A water robot for public parks carries a turtle on its deck. The head must show from the bank which way the robot is heading.

Datum: the shell's vertical axis, on the deck's surface; x points to the bow.
- Shell: a dome of 149 mm radius, centred 19 mm above the deck, on a white ABS rim of 154 mm radius and 22 mm height, with a 3° lean and its top edge rounded to 4 mm.
- The head joins rim and dome without a visible gap, and sits just clear of the deck. The whole turtle is turned by 5° and lifted off by hand.
- Room: to x 330, 240 wide, 150 high.
- White, light, without sharp edges. Sun, rain and splash.
- 30 a year.

To be read at a distance the head should be large and simple, so it is a ball of 102 mm radius, centred at x 205 and 27 mm above the deck. Its top, at 129 mm, stays below the dome's 168 mm, and the outline remains a turtle's.

Thirty a year suit forming over one plug. The sheet is 4 mm ABS, which stretches to a wall of about 2.4 mm. ABS bonds well to the rim and takes white paint. Below the ball's middle the wall runs down as a collar that leans out by 3°, so the piece comes off the plug.

The ball cuts deep into the dome, so the formed shell is trimmed with a ball mill to the shapes of dome and rim. A gap of 0.1 mm is left there for adhesive. The lower edge stands 1 mm above the deck. The adhesive's 0.1 mm would be too little there to keep the head from scraping when the turtle is turned: a formed deck is not flat to 0.1 mm, and paint takes up part of the gap.

The part in FreeCAD (millimetres):

```python
"""Head."""

import math
import FreeCAD as App
import Part
from FreeCAD import Vector

DRAFT = 3
DOME_R = 149
DOME_CENTRE = 19
RIM_R = 154
RIM_H = 22
RIM_EDGE = 4
HEAD_X, HEAD_R, HEAD_CENTRE, HEAD_WALL = 205, 102, 27, 2.4  # from the dome's axis
GLUE_GAP = 0.1
DECK_GAP = 1  # keeps the lower edge off the deck when the turtle is turned


def polar(radius, degrees):
    return radius * math.cos(math.radians(degrees)), radius * math.sin(math.radians(degrees))


def rim_body(wall, below=0):
    lean = math.tan(math.radians(DRAFT))
    r, top = RIM_R - wall, RIM_H - wall
    body = Part.makeCone(r + below * lean, r - top * lean, top + below, Vector(0, 0, -below))
    top_edge = [e for e in body.Edges if e.BoundBox.ZMin > top / 2]
    return body.makeFillet(RIM_EDGE - wall, top_edge)


def shell_room():
    """What rim and dome take up, with room for glue; the head is shaped to it."""
    dome = Part.makeSphere(DOME_R + GLUE_GAP, Vector(0, 0, DOME_CENTRE))
    room = rim_body(-GLUE_GAP, 1).fuse(dome).removeSplitter()
    return room.rotated(Vector(0, 0, 0), Vector(0, 0, 1), 180)


def head_body(wall, below=0):
    """A ball on a collar that leans by the draft; its place is measured from the dome's axis."""
    r, lean = HEAD_R - wall, math.tan(math.radians(DRAFT))
    brow_r, brow_z = polar(r, DRAFT)
    height = HEAD_CENTRE + brow_z + below
    collar = Part.makeCone(brow_r + lean * height, brow_r, height, Vector(HEAD_X, 0, -below))
    ball = Part.makeSphere(r, Vector(HEAD_X, 0, HEAD_CENTRE), Vector(0, 0, 1), DRAFT, 90, 360)
    return collar.fuse(ball).removeSplitter()


skin, hollow, room = head_body(0, -DECK_GAP), head_body(HEAD_WALL, 1), shell_room()
head = skin.cut(hollow).cut(room).removeSplitter()

result = head
Part.show(result)
```
